A servo lies inside the left tail panel of a drone, and its arm sticks out of the inner face. Close the opening and fair the arm.

Datum: the servo's output axis, which lies in the panel's mid-plane, along the hinge line. Distances toward the apex and the boom count from the outer face of the servo's arm, which faces the boom.
- The panel has a recess 1.1 mm deep that follows its curved skin. It reaches 37.2 mm toward the tail's apex, 17.2 mm toward the boom, 27.2 mm aft and 22.2 mm forward, with 4.2 mm corners.
- Two 2.2 mm tapping screws stand 13.5 mm aft of the axis, 33 mm toward the apex and 13 mm toward the boom. Their seats in the panel are 6 mm from the mid-plane.
- The arm and its link sweep a radius of 18.6 mm, from 5 mm on the apex side to 7 mm on the boom side. A 2 mm pushrod leaves aft.

Air speed is up to 35 m/s. It comes off for servo changes. 100 a year.

The cover has to continue a curved tail skin and also bulge over a moving arm. That shape, at 100 a year, points to sintered PA12.

The plate is 54 × 49 mm, 0.2 mm smaller all round than its recess, and 1 mm thick, so it lies flush, with 0.1 mm of room under it. Its outer face is the panel's own curve.

Over the arm stands a narrow blister, 15 mm wide inside, which leaves 1.5 mm beside the linkage. Its inside radius of 19.5 mm, centred on the servo's axis, clears the sweep by 0.9 mm. It is only as wide as the arm needs, to keep drag down, and it is open at the back for the pushrod.

Under each screw head the skin thickens to a 5.2 mm pad, 2.3 mm deep, which reaches down to the panel's seat. The screws then clamp solid nylon and can't dish the thin plate.

The part in CadQuery (millimetres):

```python
"""Left tail cover."""

import math
import cadquery as cq

CLEAR = {2: 2.2, 2.2: 2.5, 3: 3.4, 4: 4.5, 5: 5.5}  # clearance holes
TAIL_HORN = 306
TAIL_ROOT, TAIL_TOP = (-28, 1430, 1586), (-364, 1520, 1630)  # x, leading and trailing edge
TAIL_LINE = (1571, 1507)  # the hinge line at the top and at the root
TAIL_FOIL = [(0, 0), (0, 0.03), (0.1, 0.061), (0.3, 0.068), (0.6, 0.051), (1, 0.005)]
ARM_R = 15
HORN_R = 17
LINK_L = 14
LINK_GRIP = 6
RODS = {"wing": 50, "tail": 25}
BAYS = {"wing": (-52, 19, -38, 24), "tail": (-37, 17, -27, 22)}  # covers, about the servo's arm
COVER_INSET = 4
BLISTER_X = (-6.5, 8.5)
BLISTER_R = 19.5
TAIL_COVER_SEAT = (-8.3, -6)  # outer and inner face at its screws


def between(a, b, share):
    return a + (b - a) * share


def bezier(poles, t):
    """Point and direction on a Bezier curve."""
    poles = [cq.Vector(p) for p in poles]
    while len(poles) > 2:
        poles = [between(a, b, t) for a, b in zip(poles, poles[1:])]
    return between(*poles, t), (poles[1] - poles[0]).normalized()


def foil_point(poles, front, chord, t, inset=0):
    """Point (y, z) on one side of an aerofoil, inset from its surface."""
    point, way = bezier([(-front - u * chord, h * chord) for u, h in poles], t)
    side = 1 if poles[1][1] > poles[0][1] else -1
    return point + cq.Vector(-way.y, way.x) * (side * inset)


def foil_curve(poles, front, chord, inset=0, end=1):
    steps = 2 * len(poles)
    marks = [end * (k / steps) ** 1.3 for k in range(steps + 1)]
    at = lambda t: foil_point(poles, front, chord, t, inset)
    rates = [(at(t + 1e-6) - at(t)) * 1e6 for t in (0, end)]
    return cq.Edge.makeSpline([at(t) for t in marks], tangents=rates, parameters=marks, scale=False)


def tail_plan(x):
    share = (x - TAIL_ROOT[0]) / (TAIL_TOP[0] - TAIL_ROOT[0])
    front, back = (between(a, b, share) for a, b in zip(TAIL_ROOT[1:], TAIL_TOP[1:]))
    return front, back - front


def tail_foil(x, inset=0, end=1):
    front, chord = tail_plan(x)
    upper, lower = (
        foil_curve([(u, side * h) for u, h in TAIL_FOIL], front, chord, inset, end) for side in (1, -1)
    )
    tail = cq.Edge.makeLine(upper.endPoint(), lower.endPoint())
    outline = cq.Wire.assembleEdges([upper, tail, lower])
    return outline.moved(cq.Location(cq.Plane.named("YZ", (x, 0, 0))))


TAIL_SPAN = (TAIL_TOP[0], TAIL_ROOT[0])
TAIL_HINGE = cq.Plane(
    origin=(TAIL_SPAN[0], -TAIL_LINE[0], 0),
    xDir=(TAIL_SPAN[1] - TAIL_SPAN[0], TAIL_LINE[0] - TAIL_LINE[1], 0),
    normal=(0, 0, 1),
)

# the servo's axis, in the outer face of the arm
reach = RODS["tail"] + 2 * (LINK_L - LINK_GRIP)
TAIL_BAY = cq.Plane(
    origin=TAIL_HINGE.toWorldCoords((TAIL_HORN, math.sqrt(reach ** 2 - (HORN_R - ARM_R) ** 2), 0)),
    xDir=TAIL_HINGE.xDir,
    normal=(0, 0, 1),
)


def tail_body(inset=0, end=1):
    """The tail, seen from its servo's bay."""
    body = cq.Solid.makeLoft([tail_foil(x, inset, end) for x in TAIL_SPAN], True)
    return cq.Workplane(obj=TAIL_BAY.toLocalCoords(body))


def blister(back, grow, top):
    """The fairing over a servo's arm, or the room in it; the rod leaves at the back."""
    r = BLISTER_R + grow
    return (
        cq.Workplane("YZ", origin=(BLISTER_X[0] - grow, 0, 0))
        .moveTo(back, top)
        .lineTo(back, -r)
        .lineTo(0, -r)
        .tangentArcPoint((math.sqrt(r ** 2 - top ** 2), top), relative=False)
        .close()
        .extrude(BLISTER_X[1] - BLISTER_X[0] + 2 * grow)
        .edges("%CIRCLE or (|Y and <Z)")
        .fillet(2 + grow)
    )


x0, x1, y0, y1 = BAYS["tail"]


def tail_cover_pads(d, z0, z1):
    return (
        cq.Workplane("XY", origin=(0, 0, z0))
        .pushPoints([(x0 + COVER_INSET, y0 / 2), (x1 - COVER_INSET, y0 / 2)])
        .circle(d / 2)
        .extrude(z1 - z0)
    )


bay_prism = (
    cq.Workplane("XY", origin=((x0 + x1) / 2, (y0 + y1) / 2, -20))
    .rect(x1 - x0, y1 - y0)
    .extrude(17)
    .edges("|Z")
    .fillet(COVER_INSET)
)

outer, inner = TAIL_COVER_SEAT
right_tail_cover = (
    tail_body()
    .intersect(bay_prism)
    .union(blister(y0 + COVER_INSET, 1, -4))
    .cut(tail_body(1, 0.85))
    .union(tail_cover_pads(5.2, outer, inner))
    .cut(blister(y0 - 1, 0, -3))
    .cut(tail_cover_pads(CLEAR[2.2], -20, 0))
)

result = right_tail_cover.mirror("YZ")
```
